The rear bearing of a switch shaft is a loose plastic bush in the box's back wall. It must settle on the shaft's line during assembly and then be held there. Design the part that holds it.

- Back wall: 2 mm steel, with a 28 mm hole on the shaft's axis and two 4.4 mm pilot holes level with it, 36 mm to either side.
- Bush: 26 mm body in that hole. Its flange, 36 mm across, stands 9.7 mm out from the wall.
- Shaft: 20 mm, running on through to the rear.
- The bush may settle up to 1 mm off centre in any direction.
- Side load on the bush: up to 130 N.
- An interlock leg sweeps past 58 mm behind the wall.
- Fitted from outside, after the shaft.
- Indoor use; 1,500 a year.

The bush must be free until the shaft has centred it, so the bracket locates it only endways. It is a hat of 2 mm sheet, laser-cut and bent, which needs no tool at 1,500 a year. DC01 bends easily and is strong enough for 130 N. The part is tumbled, as it lies outside the box, and zinc plated.

A hat as deep as the flange, 9.7 mm, doesn't surely hold the bush on the shaft's line: the bends are true only to about 0.2 mm, so one that comes out deep leaves the flange loose, and a side load then slides the bush by up to 2 mm, right across the wall's hole. The hat is therefore 0.5 mm shallower, 9.2 mm inside. Its feet stand 0.5 mm off the wall, or 0.3 mm if it comes out deep, until the screws draw them down and press the hat onto the flange. Inside it is 44 mm wide, which leaves the 36 mm flange 4 mm on each side, more than the 1 mm it can move.

The shaft passes through a 23 mm hole. With the bush 1 mm off centre, that still leaves 0.5 mm.

Up to 130 N, friction must hold the bush. At a coefficient of 0.2 on its two faces, that takes 130 / (2 × 0.2) = 325 N of pressure from the hat; try the first hats with a side pull of 130 N. If a harder load does slide the bush, the edge of the wall's hole stops it. The feet take two 5.5 mm tapping screws in the wall's pilot holes.

The model, in build123d:

```python
"""Bush bracket.

Places are measured from the box's lower left front corner: x to the right, y toward the back, z up.
The back wall's outer face is at y = DEPTH, the shaft's axis at SHAFT_X and SHAFT_Z."""

from build123d import *

DEPTH = 320
WALL = 2
CLEAR = 6
SHAFT_X = 299
SHAFT_Z = 503
SHAFT_D = 20
BUSH_OUT = 9.7
BUSH_GRIP = 0.5     # the hat is this much shallower than the bush's flange, so that its screws press it on
UP = (0, 0, 1)
BACK = (0, 1, 0)
RIGHT = (1, 0, 0)
FROM_TOP = (Align.CENTER, Align.CENTER, Align.MAX)


def at(x, y, z, way=UP):
    """A place whose own z points along way: for a screw, to the side of its head."""
    return Location(Plane((x, y, z), x_dir=BACK if way[0] else RIGHT, z_dir=way))


BUSH_SCREWS = [at(SHAFT_X + x, DEPTH + WALL, SHAFT_Z, BACK) for x in (-36, 36)]


def level(plane, value):
    """One of the three main planes, moved to that x, y or z."""
    return plane.offset(value * sum(plane.z_dir))


def bent(plane, points, t, start, end, radius=None):
    """Sheet, t thick, on the left of a line through the points, from start to end across the plane."""
    radius = radius or t
    line = [Vector(p) for p in points]
    left = [(b - a).normalized().rotate(Axis.Z, 90) for a, b in zip(line, line[1:])]
    corners = list(zip(left[:1] + left, left + left[-1:]))
    other = [p + (m + n) * t / (1 + m.dot(n)) for p, (m, n) in zip(line, corners)]
    turns_left = [m.cross(n).Z > 0 for m, n in corners[1:-1]]
    with BuildPart() as sheet:
        with BuildSketch(level(plane, start)) as section:
            outline(*line, *other[::-1])
            for p, q, turn in zip(line[1:], other[1:], turns_left):
                for corner, outer in ((p, turn), (q, not turn)):
                    fillet(section.vertices().sort_by_distance(corner)[0], radius + t * outer)
        extrude(amount=end - start, dir=[abs(c) for c in plane.z_dir])
    return sheet.part


def holes(d, places, depth=16):
    with Locations(*places):
        Cylinder(d / 2, depth, align=FROM_TOP, mode=Mode.SUBTRACT)


def outline(*points, radius=0, mode=Mode.ADD):
    with BuildSketch() as shape:
        with BuildLine():
            Polyline(*points, close=True)
        make_face()
        if radius:
            fillet(shape.vertices(), radius)
    return add(shape.face() if shape.face().normal_at().Z > 0 else -shape.face(), mode=mode)


top = DEPTH + BUSH_OUT - BUSH_GRIP
with BuildPart() as bracket:
    hat = [(-46, DEPTH), (-22, DEPTH), (-22, top), (22, top), (22, DEPTH), (46, DEPTH)]
    add(bent(Plane.XY, [(SHAFT_X + x, y) for x, y in hat], WALL, SHAFT_Z - 20, SHAFT_Z + 20))
    holes(SHAFT_D + 3, [at(SHAFT_X, top + WALL, SHAFT_Z, BACK)], WALL)
    holes(CLEAR, BUSH_SCREWS)

result = bracket.part
```
